One upright panel in the middle of a truck's electrical cabinet carries control units on both faces, 6.2 kg in all. Datum: the cabinet's inside rear face and floor, as (x forward, z up) in mm. The front wall is at x = 622 and the roof at z = 592. Cables cross underneath and overhead: keep 50 free below and 60 above.

Each unit takes two M5 screws that go 5 deep:
- computer (119, 352), (355, 478)
- radio (409, 442), (525, 498)
- safety controller (134, 453), (340, 377)
- converter (389, 273), (545, 197)
- terminal rail (134, 115.5), (500, 94.5)

The first two sit on one face, the others on the opposite one. A circuit board on the computer's side has six M3 studs, 5 deep, at x 178, 237, 356 and z 186, 264. One lead passes through at (211, 310) in a 20 grommet. We make 60 trucks yearly.

Units sit back to back, so no screw may come out on the other side. That sets the thickness: 6 mm takes the 5 mm of thread and still ends inside the sheet. It also gives M5 a usable thread without nuts, which nobody could reach behind a mounted unit.

I laser-cut the panel from S235, then drill and tap ten M5 holes (4.2 mm drill) and six M3 holes (2.5 mm drill). A 2.5 mm hole is too narrow to laser cleanly through 6 mm. It is 622 mm long and reaches from the rear wall to the front wall, where it is welded at both ends. That makes it a stiffening rib for the cabinet as well.

It is 467 mm high. It starts 55 mm above the floor and stops 70 mm below the roof, so cables cross from one side to the other without more cut-outs. Only the one short lead gets its own 20 mm hole.

The model, in FreeCAD:

```python
"""Control panel. x and z are the truck's: the brief's datum lies at x = -667, z = 1445. y = 0 is the middle of the sheet."""

import FreeCAD as App
import Part
from FreeCAD import Vector

SIDES = (-1, 1)
SKIN_T = 3
BRACKET_T = 5
PANEL_T = 6
DECK_Z = 1440
FOOT_EAR = 14
CABINET_X = (-670, -42)
CABINET_Z = 2040
PORT_D = 20
CONTROL_UNITS = {  # centre, length, width, height and side of the panel
    "Vehicle computer": ((-430, 1860), 250, 150, 70, -1), "Radio": ((-200, 1915), 130, 80, 35, -1), "Safety controller": ((-430, 1860), 220, 100, 110, 1),
    "Converter": ((-200, 1680), 170, 100, 55, 1), "Terminal rail": ((-350, 1550), 380, 45, 48, 1)}
BOARD_AT = (-400, 1670)
BOARD_L = 190
BOARD_W = 90
BOARD_STOP = -48
PIN_PITCH = 5.08
PANEL_PORT = (BOARD_AT[0] + BOARD_STOP - 1.5 * PIN_PITCH, 1755)
BOARD_PROP = -30  # screws between the terminals keep the board from giving
BOARD_HOLES = [(x, s * (BOARD_W / 2 - 6)) for x in (6 - BOARD_L / 2, BOARD_PROP, BOARD_L / 2 - 6) for s in SIDES]


def moved(points, by):
    return [(u + by[0], v + by[1]) for u, v in points]


def holes(centres, d):
    return [Part.makeCylinder(d / 2, 2 * PANEL_T, Vector(x, -PANEL_T, z), Vector(0, 1, 0)) for x, z in centres]


def plate(t, u0, u1, v0, v1, *drilled):
    """A flat piece: its outline, then (centres, diameter) for each size of hole."""
    flat = Part.makeBox(u1 - u0, t, v1 - v0, Vector(u0, -t / 2, v0))
    return flat.cut([hole for centres, d in drilled for hole in holes(centres, d)])


def feet(centre, length, width):
    """The two screws of an electrical unit, at opposite corners of its foot."""
    return [(centre[0] + s * (length - FOOT_EAR) / 2, centre[1] + s * (width / 2 - 12)) for s in SIDES]


CABINET_FLOOR_Z, CABINET_ROOF_Z, CABINET_ROOM_X = DECK_Z + BRACKET_T, CABINET_Z - SKIN_T, CABINET_X[1] - SKIN_T


def control_screws(unit):
    centre, length, width, _, way = unit
    return [(centre[0] - way * u, centre[1] + v) for u, v in feet((0, 0), length, width)]


result = plate(
    PANEL_T, CABINET_X[0] + SKIN_T, CABINET_ROOM_X, CABINET_FLOOR_Z + 55, CABINET_ROOF_Z - 70,
    ([p for unit in CONTROL_UNITS.values() for p in control_screws(unit)], 5),
    (moved(BOARD_HOLES, BOARD_AT), 3),
    ([PANEL_PORT], PORT_D))
Part.show(result)
```
